- Fixed body of a small servo joint motor: holds shaft bearings, stator and drive board.
- Datum: motor axis; z = 0 lies 0.4 mm above the spinning rotor's rim.
- Two bearings 10 × 19 × 5, centres at z −4.4 and +1.6, carrying 327 and 187 N in opposite directions.
- Stator bore 23 mm, with a flat 11 mm from the axis on the +y side, z −6.75 to −1.85; torque 0.4 N m; air gap 0.35 mm. Its wiring reaches z 0.4 between radii 13 and 20.
- Rotor hub below, top at z −7.4.
- Board underside at z 7, M2 screws at (±15.5, ±11). Under it: a capacitor 6.3 mm across, 5.8 tall, at (7, 15.2), and a socket 12 wide, 3.7 tall, opening towards −y.
- Lead plugs, up to 6.6 × 1.6 mm, pass up near x = ±17.
- Cover: 46.96 mm spigot seating at z 7, M2 screws at (±21.5, 0), 2 mm dowel at (21, −5).
- Indoors, up to 80 °C; 1,500 a year.

The 0.35 mm air gap needs bearings and stator on one axis. So the base is turned from 6061-T6 bar, with both bearing seats and the stator seat cut in one chucking; the board's room, slots and holes are milled.

A sleeve carries the stator outside (22.96 mm, with a matching flat) and the bearings inside, against a 1 mm shoulder between them. The seats are 19.02 mm for bonding: at 60 K of warming aluminium outgrows the steel ring by 0.013 mm, which would loosen a light press.

The floor is 2.5 mm thick. A groove 1.3 mm deep clears the wiring and leaves 1.2 mm. It also runs under the four board screws' holes, which end at z 2: as drawn, 0.7 mm is left there, the thinnest part of the floor, and a 118° drill point cuts that to 0.2 mm. Before the part is made, these four holes must become 4.2 mm deep, tapped 3.5 mm; their screws enter 3 mm, and 1 mm then stays under the point. Slots of 10 × 3.4 mm pass the plugs. The capacitor is taller than the 4.5 mm under the board, so it gets a 7.2 mm opening through the floor.

The board's posts are lands joined to the wall. Flats 19 mm from the axis leave metal round the cover screws, and a 16.5 mm notch frees the socket.

The model, in CadQuery:

```python
"""Base."""

import math
import cadquery as cq

BODY_D = 49
PLATE_H = 2
RING_H = 10
RUNNING_GAP = 0.4
BASE_H = 8
SEAM_BREAK = 0.15
LEAD_IN = 0.3
TAP_DRILL = {2: 1.6, 3: 2.5, 4: 3.3}
MOUTH = 0.2  # chamfer at tapped and reamed holes and at the lead slots
HUB_H = 5
ABUTMENT_H = 0.5
LIP_H = 3.1
MAGNET_H = 6
CORE_BORE = 23
CORE_FLAT = 11
SHEET_T, SHEETS = 0.35, 14
BEARING_OD = 19
BEARING_W = 5
SHOULDER_D, SHOULDER_H = 17.2, 1  # between the outer rings
BEARING_PLAY = 0.02  # at both rings, filled with retaining compound, which still holds when the aluminium is hot
FLOOR_T = 2.5
SLEEVE_PLAY, STATOR_STOP_D, BEARING_SUNK = 0.04, 25, 0.1
NECK_D, NECK_H = 22, 1.7  # the sleeve runs on over the floor, round the rear bearing
WIRE_ROOM_ID, WIRE_ROOM_OD, WIRE_ROOM_DEPTH = 26, 41, 1.3  # over the coil heads
ROOM_D, ROOM_W, ROOM_FRONT, ROOM_CORNER = 44, 38, 16.7, 1.7  # the board's room in base and cover
SPIGOT_D = 47
SPIGOT_H = 1
SEAM_GAP = 0.05  # the cover seats on the ledge under its screws
POST_X, POST_Y, POST_D = 15.5, 11, 4.6  # board posts
LEAD_X, LEAD_SLOT_L, LEAD_SLOT_W = 16.9, 10, 3.4  # the plugs pass through these slots
SCREW = 2
SCREW_TAPPED = 4.3
SCREW_DRILLED = 5
DOWEL_AT = (21, -5)
DOWEL_D = 2
DOWEL_SUNK = 3
DOWEL_PLAY = 0.03
DOWEL_DRILL, REAM_RUNOUT = 1.8, 0.5
NOTCH_W = 16.5
SILL_CHAMFER, SILL_ANGLE, SILL_RUNOUT = 0.4, 33, 2
COVER_SCREW_SPAN = 43
CAN_AT = (7, 15.2)
CAN_WELL_D = 7.2
BODY_R = BODY_D / 2
SEAT_D = BEARING_OD + BEARING_PLAY
STATOR_SEAT_D = CORE_BORE - SLEEVE_PLAY
STATOR_SEAT_FLAT = CORE_FLAT - SLEEVE_PLAY / 2
STACK_H = SHEETS * SHEET_T
LEDGE_H = BASE_H - SPIGOT_H
RIM_H = BASE_H - SEAM_GAP
Z_BASE = PLATE_H + RING_H + RUNNING_GAP
Z_MAGNET = PLATE_H + LIP_H
Z_CORE = Z_MAGNET + (MAGNET_H - STACK_H) / 2
Z_FRONT_BEARING = HUB_H + ABUTMENT_H
SLEEVE_END = Z_FRONT_BEARING - BEARING_SUNK - Z_BASE
STATOR_STOP = Z_CORE + STACK_H - Z_BASE
FRONT_SHOULDER = SLEEVE_END + BEARING_SUNK + BEARING_W
REAR_SHOULDER = FRONT_SHOULDER + SHOULDER_H
NECK_TOP = FLOOR_T + NECK_H
CORNERS = [(1, 1), (-1, 1), (-1, -1), (1, -1)]
POSTS = [(sx * POST_X, sy * POST_Y) for sx, sy in CORNERS]
COVER_SCREWS = [(side * COVER_SCREW_SPAN / 2, 0) for side in (1, -1)]


def polar(radius, angle, z=0):
    return [radius * math.cos(math.radians(angle)), radius * math.sin(math.radians(angle)), z]


def half_section(*points):
    """The half section of a turned piece, as (radius, height) points."""
    return cq.Workplane("XZ").polyline(points).close()


def room():
    """The board's room: a circle with flats at the cover screws and behind the notch."""
    flats = (
        cq.Workplane()
        .box(ROOM_W, BODY_D, BASE_H, centered=(True, False, False))
        .translate((0, -ROOM_FRONT, 0))
    )
    return cq.Workplane().circle(ROOM_D / 2).extrude(BASE_H).intersect(flats)


def on_wall(edge):
    c = edge.Center()
    return math.hypot(c.x, c.y) > ROOM_D / 2 - 0.01 or abs(c.x) > ROOM_W / 2 - 0.01


def base_pocket():
    """The room in the base, round the four board posts and out through the notch."""
    posts = (
        cq.Workplane()
        .rarray(2 * POST_X - POST_D + BODY_R, 2 * POST_Y - POST_D + BODY_R, 2, 2)
        .rect(BODY_R, BODY_R)
        .extrude(BASE_H)
        .edges("|Z")
        .fillet(POST_D / 2)
    )
    notch = (
        cq.Workplane(origin=(0, -(BODY_R + 4) / 2, 0))
        .rect(NOTCH_W, BODY_R + 4)
        .extrude(BASE_H)
    )
    return room().cut(posts).edges("|Z").filter(on_wall).fillet(ROOM_CORNER).union(notch)


def at_lead_slot(edge):
    c = edge.Center()
    return abs(abs(c.x) - LEAD_X) < LEAD_SLOT_W / 2 + 0.01 and abs(c.y) < LEAD_SLOT_L / 2 + 0.01


seat, sleeve, recess = SEAT_D / 2, STATOR_SEAT_D / 2, SPIGOT_D / 2
section = half_section(
    (seat + LEAD_IN, SLEEVE_END), (sleeve - LEAD_IN, SLEEVE_END), (sleeve, SLEEVE_END + LEAD_IN), (sleeve, STATOR_STOP),
    (STATOR_STOP_D / 2, STATOR_STOP), (STATOR_STOP_D / 2, 0), (BODY_R - SEAM_BREAK, 0), (BODY_R, SEAM_BREAK),
    (BODY_R, RIM_H - SEAM_BREAK), (BODY_R - SEAM_BREAK, RIM_H), (recess + LEAD_IN, RIM_H), (recess, RIM_H - LEAD_IN),
    (recess, LEDGE_H), (seat + LEAD_IN, LEDGE_H), (seat + LEAD_IN, NECK_TOP), (seat, NECK_TOP - LEAD_IN),
    (seat, REAR_SHOULDER), (SHOULDER_D / 2, REAR_SHOULDER), (SHOULDER_D / 2, FRONT_SHOULDER), (seat, FRONT_SHOULDER),
    (seat, SLEEVE_END + LEAD_IN))
base = section.revolve(360, (0, 0, 0), (0, 1, 0))

neck = cq.Workplane().circle(NECK_D / 2).extrude(NECK_H)
base = base.cut(base_pocket().cut(neck).translate((0, 0, FLOOR_T)))

sill_r, sill_z = BODY_R - SILL_CHAMFER + SILL_RUNOUT, FLOOR_T - SILL_RUNOUT
sill = (
    half_section((BODY_R - SILL_CHAMFER, FLOOR_T), (sill_r, sill_z), (sill_r, FLOOR_T))
    .revolve(SILL_ANGLE, (0, 0, 0), (0, 1, 0))
    .rotate((0, 0, 0), (0, 0, 1), -90 - SILL_ANGLE / 2)
)
base = base.cut(sill)
for side in (1, -1):
    tip = cq.Vector(*polar(sill_r, side * SILL_ANGLE / 2 - 90, sill_z))
    base = base.cut(cq.Workplane(obj=cq.Solid.makeCone(0, SILL_RUNOUT, SILL_RUNOUT, tip, cq.Vector(0, 0, 1))))

wire_room = cq.Workplane().circle(WIRE_ROOM_OD / 2).circle(WIRE_ROOM_ID / 2).extrude(WIRE_ROOM_DEPTH)
slots = (
    cq.Workplane()
    .pushPoints([(LEAD_X, 0), (-LEAD_X, 0)])
    .slot2D(LEAD_SLOT_L, LEAD_SLOT_W, 90)
    .extrude(FLOOR_T)
)
base = base.cut(wire_room).cut(slots).edges("not |Z").filter(at_lead_slot).chamfer(MOUTH)

can_well = cq.Workplane().center(*CAN_AT).circle(CAN_WELL_D / 2).extrude(FLOOR_T)
seat_flat = (
    cq.Workplane()
    .box(CORE_BORE, 1, STATOR_STOP - SLEEVE_END, centered=(True, False, False))
    .translate((0, STATOR_SEAT_FLAT, SLEEVE_END))
)
base = base.cut(can_well).cut(seat_flat)

base = (
    base.copyWorkplane(cq.Workplane("XY", origin=(0, 0, LEDGE_H)))
    .pushPoints(POSTS + COVER_SCREWS)
    .cskHole(SCREW, SCREW + 2 * MOUTH, 90, SCREW_TAPPED)
    .pushPoints(POSTS + COVER_SCREWS)
    .hole(TAP_DRILL[SCREW], SCREW_DRILLED)
    .pushPoints([DOWEL_AT])
    .cskHole(DOWEL_D + DOWEL_PLAY, DOWEL_D + 2 * MOUTH, 90, DOWEL_SUNK)
    .pushPoints([DOWEL_AT])
    .hole(DOWEL_DRILL, DOWEL_SUNK + REAM_RUNOUT)
)

result = base
```
